Each end of an in-line filter holder has a male 1/4-18 NPT stub, 15 mm long and threaded for 12.5 mm, which must be joined to hose of 9.5 mm bore. Design one adapter for both ends, 2,000 a year. Measured from the stub's axis, a vent sleeve stands beside it at the inlet, its near side 11 mm away, so nothing that turns there may reach further. The joint carries water, ethanol or air at 6.8 bar, is tightened with a spanner and taped, and is steamed at 121 °C. No pocket should trap liquid behind the thread. Up to 50 mm of length is available.

Hexagon bar supplies the spanner faces without milling, so the adapter is sawn and turned from 11/16 inch 304 bar. Its corners reach 10.1 mm from the axis and pass the vent with 0.9 mm to spare.

The socket has 10 mm of pipe thread in an 11.1 mm hole drilled 13 mm deep. The plain end gives the taper tap room without an undercut, and the drill's cone leads into the 7 mm bore, so liquid drains when the barb points down. In a level line a little stays in the plain end. The thread is single-pointed and then sized with the tap.

The barb is 26 mm long. Two crests of 11.5 mm stretch the hose to 1.21 times its bore. Long tapers face the hose as it goes on, and short 45° backs resist its pull. Behind them is an 11.2 mm shank, with a 1 mm fillet where it meets the hexagon. The backs are not to be trusted alone: 6.8 bar over an 11.5 mm crest pushes the hose off with about 71 N, and steam softens it. So the hose is pushed on up to the hexagon and held with a hose clamp, at most 9 mm wide, between the hexagon and the nearer crest, with the clamp's screw or ear turned away from the vent. The whole adapter is 41.5 mm long.

The model, in OpenSCAD:

```openscad
// Hose adapter.

$fn = 96;
eps = 0.01;

EDGE = 0.5;  // chamfers on large edges
BREAK = 0.2;  // chamfers on small edges
NPT_D = 13.7;
HEX_AF = 17.462;  // 11/16 inch bar
HEX_L = 15.5;
BARB_L = 26;
BARB_PITCH = 6.5;
BARB_BORE = 7;
BARB_FILLET = 1;
BARB_TIP_D = 10;
BARB_CREST_D = 11.5;
BARB_ROOT_D = 10.5;
BARB_SHANK_D = 11.2;
SOCKET_CORE = 11.1;  // 1/4 NPT tap drill
SOCKET_THREAD_L = 10;  // length of the thread
SOCKET_L = 13;
ADAPTER_L = HEX_L + BARB_L;
HEX_CORNERS = HEX_AF / cos(30);
HEX_FACE_D = HEX_AF - EDGE;
HEX_TURNED_D = HEX_CORNERS + 2 * eps;  // just clear of the corners
HEX_CHAMFER = (HEX_TURNED_D - HEX_FACE_D) / 2 * tan(30);
RIDGE_BACK = (BARB_CREST_D - BARB_ROOT_D) / 2;
ADAPTER_MOUTH = [[HEX_FACE_D, 0], [HEX_TURNED_D, HEX_CHAMFER]];
ADAPTER_SHOULDER = [[HEX_TURNED_D, HEX_L - HEX_CHAMFER], [HEX_FACE_D, HEX_L]];
SOCKET_CONE = [
    [BARB_BORE, SOCKET_L + (SOCKET_CORE - BARB_BORE) / 2 * tan(20)],
    [SOCKET_CORE, SOCKET_L]
];  // the drill's point
ADAPTER_BARB = [
    [BARB_SHANK_D, ADAPTER_L - 3 * BARB_PITCH],
    for (z = [ADAPTER_L - 2 * BARB_PITCH, ADAPTER_L - BARB_PITCH])
        each [[BARB_ROOT_D, z - RIDGE_BACK], [BARB_CREST_D, z]],
    [BARB_TIP_D, ADAPTER_L - EDGE],
    [BARB_TIP_D - 2 * EDGE, ADAPTER_L]
];
SHANK_FILLET = [
    for (a = [270:-5:180])
        [BARB_SHANK_D + 2 * BARB_FILLET * (1 + cos(a)), HEX_L + BARB_FILLET * (1 + sin(a))]
];


// Revolves a closed outline of [diameter, z] about z.
module turned(outline) {
    rotate_extrude()
        polygon([for (p = outline) [p[0] / 2, p[1]]]);
}


difference() {
    intersection() {
        turned([
            [SOCKET_CORE, 0],
            each ADAPTER_MOUTH,
            each ADAPTER_SHOULDER,
            each SHANK_FILLET,
            each ADAPTER_BARB,
            [BARB_BORE + 2 * BREAK, ADAPTER_L],
            [BARB_BORE, ADAPTER_L - BREAK],
            each SOCKET_CONE
        ]);
        translate([0, 0, -eps])
            cylinder(h = ADAPTER_L + 2 * eps, d = HEX_CORNERS, $fn = 6);
    }
    // 1/4 NPT socket
    turned([
        [0, -eps],
        [NPT_D + 2 * (BREAK + eps), -eps],
        [NPT_D, BREAK],
        [NPT_D, SOCKET_THREAD_L],
        [0, SOCKET_THREAD_L]
    ]);
}
```
